The top end of an air heater needs a plug. Cold dry air, down to -80 °C and at up to 1 bar, enters through it, and so do the two live wires of the element, which hangs from its terminals.

The heater tube is stainless, 42 outside and 39 inside, with its last 10 mm bored out to 40.2, and a taper 2 mm long from there down to the 39. It has three 3.4 holes round it, 5 mm from the end, one of them at the front. The terminals are ceramic feed-throughs with an M6 thread 7 long, and must stand 13.5 from the axis at ±40° from the front. The air comes by a compression fitting, M12x1, 9 long, with a 17 mm hexagon. Air must not leak into the housing, and the element must be replaceable. 300 a year.

The pressure pushes with only 1,195 mm² × 0.1 MPa = 120 N, so three M3 screws through the tube's holes hold the plug, and it comes out with the element for repair. I turn it from 304, like the tube, so both shrink alike in the cold.

An O-ring of 34 × 2.65 seals it, in a groove with a 34.8 root, which squeezes it by 21%. It must be phenyl silicone, good to -100 °C; nitrile or ordinary silicone would stiffen at -80 °C and leak. The groove is near the inner end, below the screw holes. The body there is 38.8, while the pilot above is 40 and fits the wider mouth, so the ring goes in without touching a hole's edge. A 42 lid stops it on the tube's end.

The air thread sits 9 mm to the rear of the axis, which leaves 12 mm of steel between it and each terminal.

The O-ring seals only the tube. The threads of the fitting and the two terminals are parallel, and alone they would let air creep up into the housing. Tape is no sure cure, since parallel threads don't wedge tight; all three seal under their hexagons, on the lid's turned face. The fitting has a soft copper washer, 12 × 16 × 1.5, which leaves 7.5 mm of its thread in the steel. Each terminal has a flat washer of phenyl silicone, 6 × 8 × 1, under its 8 mm hexagon. A quarter turn past contact, at a pitch of 1 mm, squeezes that by 25% and is gentle on the ceramic. The terminal then stands 0.75 mm higher, with 6.25 mm of its thread in the steel, and the element hangs that much higher too.

The O-ring and the three washers are bought, and the model below shows the plug alone.

The model, in OpenSCAD:

```openscad
// Heater inlet. Plugs the cold end of the heater tube, sealed by an O-ring; it takes the air fitting and the two terminals.

$fn = 96;

HEATER_D = 42;
HEATER_WALL = 1.5;
HEATER_MOUTH = 40.2;
MOUTH_DEEP = 10;
INLET_PLUG = 22;
INLET_LID = 5;
SEAL_GROOVE = [3.6, 7];
TERMINAL_R = 13.5;
TERMINAL_ANGLE = 40;
FITTING_X = -9;
PITCH_M3 = 0.5;
PITCH_M6 = 1;
SIDES = [-1, 1];

HEATER_BORE = HEATER_D - 2 * HEATER_WALL;
SEAL_ROOT = HEATER_BORE - 4.2;

plug = HEATER_BORE - 0.2;
pilot = HEATER_MOUTH - 0.2;
low = -INLET_PLUG;
through = INLET_LID - low + 1;
eps = 0.01;

// Goes down from the origin.
module drill(d, depth) {
    translate([0, 0, -depth])
        cylinder(d = d, h = depth + eps);
}

// Blind threads, with the core hole three pitches deeper.
module tap(d, pitch, depth) {
    drill(d - pitch, depth + 3 * pitch);
    drill(d, depth);
}

// Revolves corners [diameter, z] about the z axis.
module turn(profile) {
    rotate_extrude()
        polygon([for (p = profile) [p[0] / 2, p[1]]]);
}

module body() {
    near = low + SEAL_GROOVE[0];
    far = low + SEAL_GROOVE[1];
    turn([
        [0, low], [plug - 2, low], [plug, low + 1],
        [plug, near], [SEAL_ROOT, near], [SEAL_ROOT, far], [plug, far],
        [plug, -MOUTH_DEEP], [pilot, 1 - MOUTH_DEEP], [pilot, 0],
        [HEATER_D, 0], [HEATER_D, INLET_LID], [0, INLET_LID]
    ]);
}

difference() {
    body();

    for (k = [0:2])
        rotate([0, 0, 120 * k])
            translate([pilot / 2, 0, -5])
                rotate([0, 90, 0])
                    tap(3, PITCH_M3, 6.5);

    // These threads are parallel: washers under the three hexagons seal them on the lid
    for (s = SIDES)
        rotate([0, 0, s * TERMINAL_ANGLE])
            translate([TERMINAL_R, 0, INLET_LID]) {
                drill(6, 9);
                drill(6 - PITCH_M6, through);
            }

    translate([FITTING_X, 0, INLET_LID]) {
        drill(12, 11);  // M12x1
        drill(11, through);
    }
}
```
